As a prosthetic foot flexes at each step, a toothed sector on it turns a small generator. Please design the gear on the generator's shaft; it must run five times as fast as the foot.

The sector is cut as part of a 50-tooth wheel: module 0.7, pressure angle 20°, profile shift −0.4, 4 mm thick. The axes are 21 mm apart. The shaft is 3 mm with a flat 1.0 mm from its centre, and stands out 4 mm beyond the sector's near face, level with its far one. The generator's own face lies 0.8 mm behind.

A kerb gives up to 0.58 N m, in either direction, at about 100 rpm; a normal step gives half of that. There is water and grit, and no oil bath. 200 a year.

Five to one from 50 teeth means 10 teeth, and 21 mm between centres fits module 0.7 exactly. So few teeth would be undercut, so the profile is shifted by +0.4, which also matches the sector's −0.4.

That shift makes the teeth pointed. At the full tip diameter of 8.96 mm the land would be only 0.07 mm, and would chip once hardened. Turned down to 8.7 mm, it is 0.3 mm.

The worst tooth force is 0.58 / 0.0035 = 166 N over 4 mm of width, in grit. The gear is therefore hobbed in 420 stainless and hardened. A D-shaped bore, broached 0.015 mm larger all round than the shaft, takes the torque on the flat and leaves room for a film of glue. Between bore and tooth root, 1.4 mm of steel remains.

The part in CadQuery (millimetres):

```python
"""Pinion."""

import math
import cadquery as cq

MODULE = 0.7
PINION_TEETH = 10
SHIFT = 0.4
BACKLASH = 0.1
PINION_TIP = 8.7  # turned down, so that the teeth keep a land of 0.3 mm
SECTOR_T = 4
GENERATOR_SHAFT, GENERATOR_FLAT, PINION_PLAY = 3, 1, 0.015


def polar(radius, angle):
    return radius * math.cos(math.radians(angle)), radius * math.sin(math.radians(angle))


def gear_outline(teeth, shift, first, last, top=None):
    """Involute teeth first to last, counted from +X, from the middle of one gap to the middle of another."""
    pitch = MODULE * teeth / 2
    base, root, top = pitch * math.cos(math.radians(20)), pitch + MODULE * (shift - 1.25), top or pitch + MODULE * (shift + 1)
    involute = lambda r: math.tan(a := math.acos(min(base / r, 1))) - a
    thick = MODULE * (math.pi / 2 + 2 * shift * math.tan(math.radians(20))) - BACKLASH
    half = lambda r: math.degrees(thick / (2 * pitch) + involute(pitch) - involute(r))
    radii = [root + (top - root) * k / 4 for k in range(5)]
    gap = 180 / teeth
    line = cq.Workplane("XY").moveTo(*polar(root, 360 * first / teeth - gap))
    for k in range(first, last + 1):
        middle = 360 * k / teeth
        line = (
            line.lineTo(*polar(root, middle - half(root)))
            .spline([polar(r, middle - half(r)) for r in radii[1:]], includeCurrent=True)
            .threePointArc(polar(top, middle), polar(top, middle + half(top)))
            .spline([polar(r, middle + half(r)) for r in reversed(radii[:-1])], includeCurrent=True)
            .lineTo(*polar(root, middle + gap))
        )
    return line


def d_shaft(play=0.0):
    radius, flat = GENERATOR_SHAFT / 2 + play, GENERATOR_FLAT + play
    y = math.sqrt(radius**2 - flat**2)
    return cq.Workplane("XY").moveTo(flat, -y).threePointArc((-radius, 0), (flat, y)).close()


pinion = (
    gear_outline(PINION_TEETH, SHIFT, 0, PINION_TEETH - 1, PINION_TIP / 2)
    .close()
    .extrude(SECTOR_T)
    .cut(d_shaft(PINION_PLAY).extrude(SECTOR_T))
)

result = pinion
```
